- Closes the rear of a servo motor's housing, holds the rear bearing, and carries the encoder, its cover and the power lead's outlet.
- Datum: joint face with the housing, z rearward, mm. Housing bore 94, 6.2 deep.
- Four M4 screws arrive at (44.5, -28.5) and each 90° on, reaching z = 9.
- Bearing 17 x 40 x 12 from z = 1; its outer ring must slide. A wave washer behind it needs a 1.5 gap and pushes with 90 N. Radial load 240 N.
- Winding board, a ring 85.8 across with a 53 bore, up to z = 5.6; its connector, on the right, up to z = 14.
- At z = 20: encoder seat with a 32.84 spigot 1.3 high and three M3 on a 59 circle at 60°, 180° and 300°; cover with four M3 on an 88 circle at 45°.
- Right flat, z = 10.3: outlet screws M3 at ±18, a plug 14.4 wide and 7.4 high that passes at y = -4.3, an M4 earth screw.
- IP65; 20,000 a year.

The shape is a cup with a bearing hub in it and threads on three sides, so it is die-cast in A380. A slide forms the 16 x 9.6 mm plug window in the side.

Register and bearing seat are turned in one chucking, so the rotor runs true to the housing. The register is 93.96 mm, with an O-ring groove. The bearing seat is 40.02 mm, loose enough for the ring to slide under 90 N, and a second groove takes an O-ring that resists creep. The seat ends at z = 14.5, which gives the washer its 1.5 mm.

An 88 mm cavity surrounds the hub and clears the winding board. Its floor is at 15.5, behind the connector, and leaves 4.5 mm of wall. Lugs 16 mm long hold the M4 threads, tapped 10.5 mm deep for the 9 mm that the screws reach. The cover's M3 holes are blind, in 12 mm bosses, so they don't leak. Elsewhere the lobes are cored out from the rear to save metal.

CAD program (CadQuery, mm):

```python
"""Rear bracket."""

import cadquery as cq
from math import cos, radians, sin, tan

FRAME = 100
HALF = FRAME / 2
STOCK = 0.6  # left on cast faces that are machined
DRAFT, CORE_DRAFT = 1, 2.5
LEAD_IN = 0.5
TAP_DRILL = {3: 2.5, 4: 3.3, 6: 5}
TIE_X, TIE_Y = 44.5, -28.5  # the right-hand one of four tie screws
REGISTER_PLAY = 0.04
GROOVE_W = 2
GROOVE_DEPTH = 1.15
GROOVE_FROM_FACE = 1.8
BRACKET_AT = 88
REAR_REGISTER_D, REAR_REGISTER_L = 94, 6
REAR_BEARING, REAR_BEARING_AT = (17, 40, 12, 24.4), 89  # 6203, sealed
WAVE_AT = REAR_BEARING_AT + REAR_BEARING[2]
WAVE_GAP = 1.5
HEADER_Y = -4.3
BRACKET_L = 20
WAIST_R, WAIST_ARC, LOBE_EDGE = 49.5, 40, 6
LUG_R, LUG_L, TIE_THREAD = 4.3, 16, (4, 10.5, 13)
CAVITY_D, BRACKET_WALL, REAR_HUB_D, PAD_H = 88, 4.5, 48, 2.5
LOBE_CORE, OUTLET_LOBE_CORE = (44.2, 21.8, 5.8), (43.2, 23, 4.8)  # place and diameter
REAR_PLAY, HUB_HOLE_D, WAVE_RELIEF_D = 0.02, 24.8, 31
CREEP_RING_AT = REAR_BEARING_AT + REAR_BEARING[2] / 2  # an O-ring keeps the floating outer ring from creeping round
COVER_PCD = 88
COVER_THREAD, COVER_BOSS_L = (3, 7.5, 9.5), 12
SEAT_SPIGOT_D = 33
SEAT_SPIGOT_H = 1.5
POST_PCD = 59
POST_ANGLE = 60
HOOD_SCREWS = 36
HOOD_THREAD = (3, 5.5, 6.5)
WINDOW = (16, 9.6)  # the winding connector's plug passes it
EARTH, EARTH_DEPTH = (8.4, 2.5), 10  # under the power hood, beside the window
POWER_OUTLET_AT = 98.3


def polar(r, angle):
    return r * cos(radians(angle)), r * sin(radians(angle))


def lean(depth, angle=CORE_DRAFT):
    return depth * tan(radians(angle))


def level(z, facing=1):
    """A workplane across the axis."""
    return cq.Workplane(cq.Plane((0, 0, z), (1, 0, 0), (0, 0, facing)))


def outline(points):
    """A closed sketch through (u, v), or (u, v, corner radius)."""
    corners = [p[:2] for p in points]
    sketch = cq.Sketch().polygon(corners + corners[:1])
    for u, v, radius in (p for p in points if len(p) == 3):
        sketch = sketch.reset().vertices(cq.selectors.NearestToPointSelector((u, v, 0))).fillet(radius)
    return sketch.reset()


def turned(points):
    """A half section through (radius, z), revolved about the axis."""
    return cq.Workplane("XZ").placeSketch(outline(points)).revolve(360, (0, 0, 0), (0, 1, 0))


def tube(outside, bore, start, end):
    return turned([(bore / 2, start), (outside / 2, start), (outside / 2, end), (bore / 2, end)])


def tapped_hole(size, thread, drilled):
    """The room of a blind tapped hole, from z = 0 downward."""
    core = TAP_DRILL[size] / 2
    return turned([(0, 0), (size / 2, 0), (size / 2, -thread), (core, -thread), (core, -drilled), (0, -drilled - lean(core, 20))]).val()


TIES = [(TIE_X, TIE_Y), (-TIE_Y, TIE_X), (-TIE_X, -TIE_Y), (TIE_Y, -TIE_X)]
COVER_SCREWS = [polar(COVER_PCD / 2, 45 + 90 * k) for k in range(4)]
POSTS = [polar(POST_PCD / 2, POST_ANGLE + 120 * k) for k in range(3)]


def lobed_outline(inset=0):
    """Four flats with hollow corners between them: the bracket's and the cover's section."""
    return (
        cq.Sketch()
        .rect(FRAME - 2 * inset, FRAME - 2 * inset)
        .parray(WAIST_R + WAIST_ARC, 45, 360, 4)
        .circle(WAIST_ARC + inset, mode="s")
        .reset()
        .vertices()
        .fillet(LOBE_EDGE - inset)
        .reset()
    )


def register(diameter, face, length):
    """From a joint face along its register to the end; length is negative toward the front."""
    r, way = (diameter - REGISTER_PLAY) / 2, 1 if length > 0 else -1
    return [(r, face), (r, face + length - way * LEAD_IN), (r - LEAD_IN, face + length)]


WAVE_SEAT = WAVE_AT + WAVE_GAP - BRACKET_AT
BRACKET_FLOOR = BRACKET_L - BRACKET_WALL
REAR_REGISTER = register(REAR_REGISTER_D, 0, -REAR_REGISTER_L)
REAR_SEAT_R = (REAR_BEARING[1] + REAR_PLAY) / 2
REAR_BEARING_SEAT = [(REAR_SEAT_R + LEAD_IN, 0), (REAR_SEAT_R, LEAD_IN), (REAR_SEAT_R, WAVE_SEAT), (WAVE_RELIEF_D / 2, WAVE_SEAT), (WAVE_RELIEF_D / 2, BRACKET_FLOOR), (HUB_HOLE_D / 2, BRACKET_FLOOR)]
CREEP_GROOVE = (CREEP_RING_AT - BRACKET_AT - GROOVE_W / 2, CREEP_RING_AT - BRACKET_AT + GROOVE_W / 2)
SEAT_PILOT = [(SEAT_SPIGOT_D / 2 + 0.3, BRACKET_L), (SEAT_SPIGOT_D / 2, BRACKET_L - 0.3), (SEAT_SPIGOT_D / 2, BRACKET_L - SEAT_SPIGOT_H), (HUB_HOLE_D / 2, BRACKET_L - SEAT_SPIGOT_H)]


def side_face(z):
    """A plane on the drafted right-hand flat, facing out; x lies across the axis."""
    return cq.Plane((HALF - lean(z, DRAFT), 0, z), (0, 1, 0), (cos(radians(DRAFT)), 0, sin(radians(DRAFT))))


POWER_FACE = side_face(POWER_OUTLET_AT - BRACKET_AT)


def window(face, offset=0):
    """The room of an outlet's window, which a slide forms from the right side."""
    start = face.toWorldCoords((offset, 0, 0)) + cq.Vector(0.5, 0, 0)
    opening = cq.Sketch().rect(*WINDOW).vertices().fillet(1.2).reset()
    return cq.Workplane(cq.Plane(start, (0, 1, 0), (-1, 0, 0))).placeSketch(opening).extrude(11, taper=CORE_DRAFT)


def bracket_casting():
    mouth, register_r, seat_r = -REAR_REGISTER_L - STOCK, REAR_REGISTER_D / 2 + STOCK, REAR_SEAT_R - STOCK
    casting = level(-STOCK).placeSketch(lobed_outline(-lean(STOCK, DRAFT))).extrude(BRACKET_L + 2 * STOCK, taper=DRAFT)
    lugs = level(-STOCK).pushPoints(TIES).circle(LUG_R + lean(LUG_L, DRAFT)).extrude(LUG_L + STOCK, taper=DRAFT)
    casting = casting.union(lugs)
    casting = casting.union(turned([(0, mouth), (register_r, mouth), (register_r + lean(REAR_REGISTER_L), -STOCK), (0, -STOCK)]))
    # room for the winding's end, round the bearing hub
    casting = casting.cut(
        turned([(0, mouth), (CAVITY_D / 2, mouth), (CAVITY_D / 2 - lean(BRACKET_FLOOR - mouth, 2.1), BRACKET_FLOOR, 1.5), (REAR_HUB_D / 2 + lean(BRACKET_FLOOR), BRACKET_FLOOR, 1.5),
                (REAR_HUB_D / 2, -STOCK), (seat_r, -STOCK), (seat_r - lean(WAVE_SEAT), WAVE_SEAT - STOCK, 1), (0, WAVE_SEAT - STOCK)])
    )
    # bosses for the tapped holes
    pads = (
        level(BRACKET_FLOOR + 1, -1)
        .polarArray(POST_PCD / 2 - 3, -POST_ANGLE, 360, 3)
        .slot2D(6 + 7.5, 7.5)
        .extrude(PAD_H + 1, taper=2 * CORE_DRAFT)
    )
    cover_bosses = (
        level(BRACKET_FLOOR + 1, -1)
        .polarArray(COVER_PCD / 2, 45, 360, 4)
        .circle(4.2)
        .extrude(COVER_BOSS_L - BRACKET_WALL + 1, taper=CORE_DRAFT + 1)
    )
    casting = casting.union(pads).union(cover_bosses)
    # the lobes are cored from under the cover
    x, y, diameter = LOBE_CORE
    outlet_x, outlet_y, outlet_diameter = OUTLET_LOBE_CORE
    for places, d in (
        ([(y, x), (-y, x), (-x, y), (-x, -y), (-y, -x), (y, -x)], diameter),
        ([(outlet_x, outlet_y), (outlet_x, -outlet_y)], outlet_diameter),
    ):
        cores = level(BRACKET_L + STOCK, -1).pushPoints(places).circle(d / 2).extrude(BRACKET_L - 2.5, taper=CORE_DRAFT)
        casting = casting.cut(cores)
    return casting.cut(window(POWER_FACE, HEADER_Y))


def make_rear_bracket():
    mouth = -2 * REAR_REGISTER_L
    bracket = bracket_casting().cut(
        turned([(FRAME, 0), *REAR_REGISTER, (CAVITY_D / 2 - 5, -REAR_REGISTER_L), (CAVITY_D / 2 - 5, 0), *REAR_BEARING_SEAT, *SEAT_PILOT[::-1],
                (FRAME, BRACKET_L), (FRAME, 2 * BRACKET_L), (0, 2 * BRACKET_L), (0, mouth), (FRAME, mouth)])
    )
    bracket = bracket.cut(tube(REAR_REGISTER_D + 1, REAR_REGISTER_D - 2 * GROOVE_DEPTH, -GROOVE_FROM_FACE - GROOVE_W, -GROOVE_FROM_FACE))
    bracket = bracket.cut(tube(2 * (REAR_SEAT_R + GROOVE_DEPTH), REAR_BEARING[1] - 1, *CREEP_GROOVE))
    # y runs the other way on a plane that faces the front
    tie_holes = level(0, -1).pushPoints([(x, -y) for x, y in TIES]).eachpoint(tapped_hole(*TIE_THREAD).moved, useLocalCoordinates=True)
    cover_holes = level(BRACKET_L).pushPoints(COVER_SCREWS).eachpoint(tapped_hole(*COVER_THREAD).moved, useLocalCoordinates=True)
    hood_holes = cq.Workplane(POWER_FACE).rarray(HOOD_SCREWS, 1, 2, 1).eachpoint(tapped_hole(*HOOD_THREAD).moved, useLocalCoordinates=True)
    bracket = bracket.cut(tie_holes).cut(cover_holes)
    bracket = bracket.copyWorkplane(level(BRACKET_L)).pushPoints(POSTS).hole(3)
    bracket = bracket.copyWorkplane(cq.Workplane(POWER_FACE)).pushPoints([EARTH]).hole(4, EARTH_DEPTH)
    return bracket.cut(hood_holes)


result = make_rear_bracket()
```
